A driverless machine watches for stairs with small laser distance sensors. This part holds one of them under a steel cross bar near the nose.
- The cross bar is 36 mm wide, with its underside 217 mm above the floor. The part goes there, centred 14 mm in from the bar's end.
- The sensor is 20 long, 32 high and 12 thick. It is held from the side by two M3 x 16 screws 25.4 mm apart, centred on its body.
- The sensor's centre is 196 mm above the floor. Its beam has to meet the floor about 485 mm away, pointing 17 degrees outward from straight ahead.
- Loads are only the sensor's 20 g and vibration.
- Splashes of detergent. Two per machine, 600 a year.

From 196 mm up, a beam that lands 485 mm away dips by atan(196 / 485) = 22 degrees. I put that angle into the hole pattern: the two M3 holes lie on a line tilted 22 degrees from upright. The sensor then comes out aimed, with nothing to adjust. The 17 degrees outward are set by the weld jig, so the same flat piece serves left and right.

It is a 26 × 42 blank, laser cut from 5 mm S235 and coated with the chassis. The screws pass 12 mm of sensor and leave 4 mm in the tapped plate, enough for 20 g.

The height comes from the tilted sensor. Its upper corner stands 16 cos 22° + 10 sin 22° = 18.6 above its centre, and the bar is 21 above, so 2.4 remains. A 3 mm fillet has legs of 4.2 and would foul that corner. The sensor sits on the outboard face, so the lug is welded to the bar along its inboard face and both ends only. The free lower corners are rounded to 6.

CAD program (CadQuery, mm):

```python
"""Sensor lug. Its origin is the sensor's centre in side view, 21 below the cross bar. Its x points level along the sensor's heading, its y up; the beam dips below x."""

import cadquery as cq

PLATE = 5
EDGE_HOLES = 25.4
SENSOR_LUG = (26, 21)
EDGE_DIP = 22


width, rise = SENSOR_LUG
lug = (
    cq.Workplane("XY")
    .box(width, 2 * rise, PLATE)
    .edges("|Z")
    .edges("<Y")
    .fillet(6)
    .faces(">Z")
    .workplane(origin=(0, 0, 0))
    .polarArray(EDGE_HOLES / 2, 90 - EDGE_DIP, 360, 2)
    .hole(3)
)

result = lug
```
